A tugger tows its carts by a vertical pin that rises through the drawbar's eye and drops to release it. Heights are from the floor. The pin slides in a bronze bush of 32 mm bore, from 276 to 346 mm. Its lower end stands on a foot plate, 8 mm thick with a 10.5 mm hole, whose top face travels from 231 to 275 mm and which must stay attached. The eye has a 40 mm bore and lies on the bush at 346 mm; lowered, the pin may not stand above that. Raised, it must enter a 34 mm hole in a plate whose underside is at 382 mm. The pull reaches 637 N and the eye rubs on the pin all day, in workshop dust. 300 a year.

With the foot at its lowest, 231 mm, the top may reach 346 mm, so the pin is 115 mm long. Raised, it stands at 390 mm, 8 mm inside the upper plate.

The diameter is 31.9 mm, for 0.1 mm of play in the bush. That is ample: with the eye as high as it can climb, 637 N × 36 mm on a section modulus of 3,190 mm³ makes 7 MPa. Wear decides the material. C45 is turned, induction hardened, ground and hard chromed, so that neither the eye nor dust in the bush scores it.

The top tapers by 3 mm in radius over 4 mm of height. The 26 mm tip finds an eye that lies several millimetres off centre, and then the 34 mm hole. The lower end has a small chamfer and an M10 thread 20 mm deep, for a screw through the foot. The hardening runs down to this chamfer, because the raised pin bears in the bush to within 1 mm of its lower end. A skin 2 mm deep leaves the steel around the thread soft, as the thread lies 11 mm under the surface.

CAD program (CadQuery, mm):

```python
"""Tow pin, upright; z = 0 is its lower end, on the foot plate, not the floor."""

from math import radians, sin, tan
import cadquery as cq

NOTCH_Z = 340
NOTCH_FLOOR_T = 3
BEAM_Z = NOTCH_Z - NOTCH_FLOOR_T
THROW = 22
CRANK_POSE = 30  # degrees from level, as drawn, of the crank that presses the pin down; a spring raises it
DROOP = THROW * (1 - sin(radians(CRANK_POSE)))
LIFT = 2 * THROW - DROOP
PIN_D, PIN_PLAY = 32, 0.1
PIN_UP, PIN_DOWN = DROOP, LIFT
PIN_COLLAR_H = 9
GUIDE_Z0 = 275
FOOT_Z = GUIDE_Z0 - PIN_UP
PIN_L = BEAM_Z + PIN_COLLAR_H + PIN_DOWN - FOOT_Z
END_THREAD = (10, 20)
PITCH = {3: 0.5, 4: 0.7, 5: 0.8, 6: 1, 8: 1.25, 10: 1.5, 12: 1.75, 22: 1.5}


def turned(profile):
    """The half section of a round piece, from (radius, z) corners."""
    return cq.Workplane("XZ").polyline(profile).close()


def tapped(d, depth):
    """A blind thread going down from z = 0, with its core hole three pitches deeper."""
    core, floor = (d - PITCH[d]) / 2, -depth - 3 * PITCH[d]
    return turned(
        [(0, 0), (d / 2, 0), (d / 2, -depth), (core, -depth), (core, floor), (0, floor - core * tan(radians(20)))]
    ).revolve(360, (0, 0, 0), (0, 1, 0))


PIN_R = (PIN_D - PIN_PLAY) / 2
PIN_PROFILE = [(PIN_R - 3, PIN_L), (PIN_R, PIN_L - 4), (PIN_R, 1), (PIN_R - 1, 0)]

pin = (
    turned([(0, PIN_L), *PIN_PROFILE, (0, 0)])
    .revolve(360, (0, 0, 0), (0, 1, 0))
    .cut(tapped(*END_THREAD).rotate((0, 0, 0), (1, 0, 0), 180))
)

result = pin
```
